Housing of a three-jaw air gripper: cylinder, jaw guide and mount. Z runs forward from the robot plate; sizes in mm.
- Plate: 34 spigot, under 2 high; three M4 on a 44 circle, usable from either side; two 3 mm dowels opposite on 44, 22.5° off a screw.
- Cap 33.9 × 3.5, front limit Z 7.2; circlip 34 × 1.5.
- Piston for a 32 bore: guided up to Z 19.5, front reaches Z 24.7. Its 17.6 recess, floor at Z 15.9, stops after 5.1.
- Cam: 10 stem, seal 10 × 13 × 2; shoulder rests at Z 27.5; three arms 13 wide within 25.
- Three jaws, 120° apart: flange 14 × 6 from Z 30.5, neck 7.98.
- Cover 26.7 × 0.8, flush at Z 41; three M2 on 21.
- Two M5 fittings; clip-in switches, groove mouth 5, floor 6.
- 0.6 MPa; 3.7 N·m per jaw.
- Diameter up to 58.
- 2,000 a year.

The switch grooves are undercut and run the full length, so I start from a grooved 6061-T6 extrusion. It is sawn, turned and milled to a body 52 mm across, then hard anodised, because piston, stem and jaws slide directly in it.

A 2 mm wall divides cylinder from cam chamber. A boss 17 mm across and 4.5 mm high lengthens the stem's guide and stops the piston at Z 21. The ring round the boss has to be milled, so its wall is opened to 32.4 mm from Z 20.5, beyond the piston's guided length.

The chamber has three arms, which leaves metal between them for the M2 threads. The T-slots are cut 0.08 mm over the jaws' necks and flange height; the coating takes up 0.03. A grease channel runs under each.

Open pockets, 8 mm wide and 9 mm deep, take the M4 heads midway between the jaws. Threads for screws from behind lie in line with the jaws. Each port ends in a 1 mm throttling hole.

The model, in FreeCAD:

```python
"""Body."""

import math
import FreeCAD as App
import Part
from FreeCAD import Vector

M2, M4, M5 = (2, 0.4, 3.1), (4, 0.7, 4.6), (5, 0.8, 5.5)
DRILL_POINT = 140
EDGE, SMALL_EDGE = 0.3, 0.2  # usual lead-in and edge break
SEAL_LEAD = 30  # angle of the lead-ins that a seal passes
ANODISE = 0.03  # the coat of body and piston; half of it grows outward, so a bore or slot closes by this much
BODY_D, BODY_L = 52, 41
RIM_DEPTH, RIM_ANGLE = 1.5, 30
FACE_R = BODY_D / 2 - RIM_DEPTH / math.tan(math.radians(RIM_ANGLE))
JAWS, FIRST_JAW = 3, 60
JAW_ANGLES = [FIRST_JAW + k * 360 / JAWS for k in range(JAWS)]
POCKET_ANGLES = [a - FIRST_JAW for a in JAW_ANGLES]
GROOVE_OFFSET = 20  # a switch groove lies to each side of two of the pockets
GROOVE_ANGLES = [a + side * GROOVE_OFFSET for a in POCKET_ANGLES[1:] for side in (-1, 1)]
GROOVE_FLANK = [(20.2, 3), (23.7, 3.2), (24.4, 2.5), (25.7, 2.5), (27.7, 4.5)]  # radius, half width: floor, belly, lip, mouth
GROOVE_FILLET = 0.4
MOUNT_PCD, MOUNT_HOLE_D = 44, 4.5
POCKET_W, POCKET_DEPTH, POCKET_EDGE = 8, 9, 0.25
MOUNT_TAPPED, MOUNT_DRILLED = 7, 10  # 6 of full thread and the tap's lead
PIN_D, PIN_DEPTH, PIN_SLOT_L, PIN_ANGLE = 3, 3, 5, -22.5
PIN_PILOT_D, PIN_DRILLED = 2.8, 3.6
PORTS = {"open": (20, 8), "close": (-20, 24)}
SPOT_D, SPOT_R = 10, 25.2
PORT_TAPPED, PORT_DRILLED, ORIFICE_D = 5.2, 6.5, 1  # for a stud 4 long
BORE_D = 32
CAP_BORE_D, SHOULDER_Z, FLOOR_Z, WALL_T = 34, 7.2, 25.5, 2
BORE_LEAD = 0.9  # length of the seals' lead-ins
CLIP_GROOVE_D, CLIP_GROOVE_W = 35.7, 1.6  # H12 and H13, to DIN 472 for a bore of 34
CLIP_GROOVE_Z = 2  # the spigot recess sets this margin, under the standard's 2.6; the cap's 545 N shear it with 2.4 MPa
CLIP_LEAD = 0.45  # the groove's unloaded edge is bevelled, as the cap's O-ring passes it
BOSS_D, BOSS_H, BOSS_EDGE, ROD_D = 17, 4.5, 0.5, 10
MOAT_D, MOAT_W = BORE_D + 0.4, 5  # the magnet enters the milled ring round the boss, so its wall is undercut behind the turned bore
GLAND_D, GLAND_Z, GLAND_W = 13, 21.8, 2.4  # groove of the rod seal; the land in front of it bears the stem's side load
ROD_LEAD = 1  # the guide's mouth; it is longer than the stem's relief, which so stays off the land
BOSS_Z, CHAMBER_Z = FLOOR_Z - BOSS_H, FLOOR_Z + WALL_T
JAW_W = 7.98
FLANGE_T = 6
GUIDE_Z, GUIDE_W = 30.5, 14.6
GUIDE_PLAY = 0.05 + ANODISE  # as cut
NECK_W, GUIDE_H, GUIDE_FLOOR = JAW_W + GUIDE_PLAY, FLANGE_T + GUIDE_PLAY, GUIDE_Z - GUIDE_PLAY / 2
GREASE_Z, RELIEF_R = 30.2, 17  # grease channel along each guide, and the well at its inner end
CHAMBER_D, CHAMBER_W, CHAMBER_CORNER, CHAMBER_CROTCH = 26, 14, 3, 2
SEAT_D = 27
PLATE_T = 0.8
PLATE_Z = BODY_L - PLATE_T
SCREW_PCD = 21
SCREW_TAPPED = 5.2
SCREW_DRILLED = 6.4
LEAD_RISE, CLIP_RISE = (length * math.tan(math.radians(SEAL_LEAD)) for length in (BORE_LEAD, CLIP_LEAD))
ORIGIN, X, Y, Z = Vector(0, 0, 0), Vector(1, 0, 0), Vector(0, 1, 0), Vector(0, 0, 1)


def point_length(d):
    """Height of the cone that a drill leaves."""
    return d / 2 / math.tan(math.radians(DRILL_POINT / 2))


def half_section(points):
    """The face through (radius, z) points, to be revolved about Z."""
    corners = [Vector(r, 0, z) for r, z in points]
    return Part.Face(Part.makePolygon(corners + corners[:1]))


def tapped_hole(thread, tapped, drilled):
    """The room of a blind, countersunk, tapped hole that goes down from z = 0."""
    d, pitch, sink = thread
    core = d - pitch
    return half_section([(0, 0), (sink / 2, 0), (d / 2, (d - sink) / 2), (d / 2, -tapped), (core / 2, -tapped),
                         (core / 2, -drilled), (0, -drilled - point_length(core))]).revolve(ORIGIN, Z, 360)


def polar(shape, angles, radius=0, z=0):
    """Copies of a shape round Z, each turned to its angle."""
    return [shape.translated(Vector(radius, 0, z)).rotated(ORIGIN, Z, a) for a in angles]


def uprights(shape):
    """The edges of a prism that run along Z."""
    return [e for e in shape.Edges if e.BoundBox.ZLength > 0.1]


def slot(length, width, height):
    """A round-ended prism along X, centred on Z, that rises from z = 0."""
    x, y = (length - width) / 2, width / 2
    outline = Part.Wire([
        Part.LineSegment(Vector(-x, -y, 0), Vector(x, -y, 0)).toShape(),
        Part.Arc(Vector(x, -y, 0), Vector(x + y, 0, 0), Vector(x, y, 0)).toShape(),
        Part.LineSegment(Vector(x, y, 0), Vector(-x, y, 0)).toShape(),
        Part.Arc(Vector(-x, y, 0), Vector(-x - y, 0, 0), Vector(-x, -y, 0)).toShape(),
    ])
    return Part.Face(outline).extrude(Vector(0, 0, height))


def switch_groove():
    """The room of a switch groove, at angle 0."""
    corners = [Vector(r, -half, 0) for r, half in GROOVE_FLANK] + [Vector(r, half, 0) for r, half in reversed(GROOVE_FLANK)]
    groove = Part.Face(Part.makePolygon(corners + corners[:1])).extrude(Vector(0, 0, BODY_L))
    return groove.makeFillet(GROOVE_FILLET, [e for e in uprights(groove) if e.CenterOfMass.x < BODY_D / 2])


def three_arms(d, width, corner, crotch, height):
    """The room of the cam's chamber: three arms within a circle."""
    arm = Part.makeBox(d, width, height, Vector(0, -width / 2, 0))
    first, *others = polar(arm, JAW_ANGLES)
    arms = first.multiFuse(others).removeSplitter()
    arms = arms.common(Part.makeCylinder(d / 2, height)).removeSplitter()
    arms = arms.makeFillet(corner, [e for e in uprights(arms) if math.hypot(e.CenterOfMass.x, e.CenterOfMass.y) > d / 2 - 0.01])
    return arms.makeFillet(crotch, [e for e in uprights(arms) if math.hypot(e.CenterOfMass.x, e.CenterOfMass.y) < d / 2 - corner])


outer, cap, bore, rod = BODY_D / 2, CAP_BORE_D / 2, BORE_D / 2, ROD_D / 2
clip_end, pocket_z = CLIP_GROOVE_Z + CLIP_GROOVE_W, BODY_L - POCKET_DEPTH


def on_pocket_rim(edge):
    """Whether an edge borders a pocket on the face, the rim or the side."""
    p = edge.valueAt((edge.FirstParameter + edge.LastParameter) / 2)
    on_side = p.z > pocket_z + EDGE and math.hypot(p.x, p.y) > outer - 0.001
    if not on_side and p.z < BODY_L - RIM_DEPTH - 0.001:
        return False
    for a in POCKET_ANGLES:
        q = App.Rotation(Z, -a).multVec(p)
        if abs(math.hypot(min(q.x - MOUNT_PCD / 2, 0), q.y) - POCKET_W / 2) < 0.001:
            return True
    return False


body = Part.makeCylinder(outer, BODY_L).cut(polar(switch_groove(), GROOVE_ANGLES)).removeSplitter()
body = body.cut(half_section([(FACE_R, BODY_L), (2 * outer - FACE_R, BODY_L - 2 * RIM_DEPTH), (2 * outer - FACE_R, BODY_L)]).revolve(ORIGIN, Z, 360))
body = body.cut(half_section([(outer - EDGE, 0), (outer + EDGE, 0), (outer + EDGE, 2 * EDGE)]).revolve(ORIGIN, Z, 360))

# Cap seat, cylinder, boss and rod guide, then the grooves for circlip and rod seal
body = body.cut(half_section([
    (0, 0), (cap + LEAD_RISE, 0), (cap, BORE_LEAD), (cap, CLIP_GROOVE_Z), (cap + CLIP_RISE, clip_end), (cap, clip_end + CLIP_LEAD),
    (cap, SHOULDER_Z), (bore + LEAD_RISE, SHOULDER_Z), (bore, SHOULDER_Z + BORE_LEAD), (bore, FLOOR_Z - MOAT_W),
    (MOAT_D / 2, FLOOR_Z - MOAT_W), (MOAT_D / 2, FLOOR_Z), (BOSS_D / 2, FLOOR_Z), (BOSS_D / 2, BOSS_Z + BOSS_EDGE),
    (BOSS_D / 2 - BOSS_EDGE, BOSS_Z), (rod + SMALL_EDGE, BOSS_Z), (rod, BOSS_Z + SMALL_EDGE), (rod, CHAMBER_Z - ROD_LEAD),
    (rod + ROD_LEAD, CHAMBER_Z), (0, CHAMBER_Z)]).revolve(ORIGIN, Z, 360))
for d, z, width in ((CLIP_GROOVE_D, CLIP_GROOVE_Z, CLIP_GROOVE_W), (GLAND_D, GLAND_Z, GLAND_W)):
    body = body.cut(Part.makeCylinder(d / 2, width, Vector(0, 0, z)))
body = body.removeSplitter()

# Cam chamber, plate seat and plate screws
chamber = three_arms(CHAMBER_D, CHAMBER_W, CHAMBER_CORNER, CHAMBER_CROTCH, BODY_L)
body = body.cut(chamber.translated(Vector(0, 0, CHAMBER_Z)))
body = body.cut(Part.makeCylinder(SEAT_D / 2, PLATE_T, Vector(0, 0, PLATE_Z)))
body = body.cut(Part.makeCone(SEAT_D / 2, SEAT_D / 2 + SMALL_EDGE, SMALL_EDGE, Vector(0, 0, BODY_L - SMALL_EDGE)))
body = body.cut(polar(tapped_hole(M2, SCREW_TAPPED, SCREW_DRILLED), POCKET_ANGLES, SCREW_PCD / 2, PLATE_Z))
body = body.removeSplitter()

# T-slots: the neck down to the grease channel, the flange's guide, the well
for z, width, height in ((GREASE_Z, NECK_W, BODY_L), (GUIDE_FLOOR, GUIDE_W, GUIDE_H)):
    body = body.cut(polar(Part.makeBox(BODY_D, width, height, Vector(0, -width / 2, z)), JAW_ANGLES)).removeSplitter()
well = slot(RELIEF_R, NECK_W, GREASE_Z - CHAMBER_Z)
body = body.cut(polar(well, JAW_ANGLES, RELIEF_R / 2, CHAMBER_Z)).removeSplitter()

# Open pockets for the heads of the through bolts, chamfered round the face, over the rim and down the side
pocket = slot(2 * POCKET_W, POCKET_W, 2 * POCKET_DEPTH)
body = body.cut(polar(pocket, POCKET_ANGLES, MOUNT_PCD / 2 + POCKET_W / 2, pocket_z)).removeSplitter()
body = body.makeChamfer(POCKET_EDGE, [e for e in body.Edges if on_pocket_rim(e)])
sink = Part.makeCone(MOUNT_HOLE_D / 2, MOUNT_HOLE_D / 2 + EDGE, EDGE)
body = body.cut(polar(sink, POCKET_ANGLES, MOUNT_PCD / 2, pocket_z - EDGE))

# Mounting face: through holes and threads
for tool in (Part.makeCylinder(MOUNT_HOLE_D / 2, BODY_L), Part.makeCone(MOUNT_HOLE_D / 2 + EDGE, MOUNT_HOLE_D / 2, EDGE)):
    body = body.cut(polar(tool, POCKET_ANGLES, MOUNT_PCD / 2))
mount_thread = tapped_hole(M4, MOUNT_TAPPED, MOUNT_DRILLED).rotated(ORIGIN, X, 180)
body = body.cut(polar(mount_thread, JAW_ANGLES, MOUNT_PCD / 2)).removeSplitter()

# Dowel hole, and the slot opposite
for tool in (
    Part.makeCone(PIN_D / 2 + EDGE, PIN_D / 2, EDGE),
    Part.makeCylinder(PIN_D / 2, PIN_DEPTH),
    Part.makeCylinder(PIN_PILOT_D / 2, PIN_DRILLED),
    Part.makeCone(PIN_PILOT_D / 2, 0, point_length(PIN_PILOT_D), Vector(0, 0, PIN_DRILLED)),
):
    body = body.cut(polar(tool, [PIN_ANGLE], MOUNT_PCD / 2))
slot_lead = slot(PIN_SLOT_L + 2 * EDGE, PIN_D + 2 * EDGE, 2 * EDGE).translated(Vector(0, 0, -EDGE))
slot_lead = slot_lead.makeChamfer(EDGE, [e for e in slot_lead.Edges if e.CenterOfMass.z > EDGE / 2])
for tool in (slot(PIN_SLOT_L, PIN_D, PIN_DEPTH), slot_lead):
    body = body.cut(polar(tool, [PIN_ANGLE + 180], MOUNT_PCD / 2))
body = body.removeSplitter()

# Ports: spot face, thread and throttling drilling
orifice_l = SPOT_R - bore + ORIFICE_D
for angle, z in PORTS.values():
    for tool in (
        Part.makeCylinder(SPOT_D / 2, SPOT_D),
        tapped_hole(M5, PORT_TAPPED, PORT_DRILLED),
        Part.makeCylinder(ORIFICE_D / 2, orifice_l, Vector(0, 0, -orifice_l)),
    ):
        body = body.cut(polar(tool.rotated(ORIGIN, Y, 90), [angle], SPOT_R, z))

result = body.removeSplitter()
Part.show(result)
```
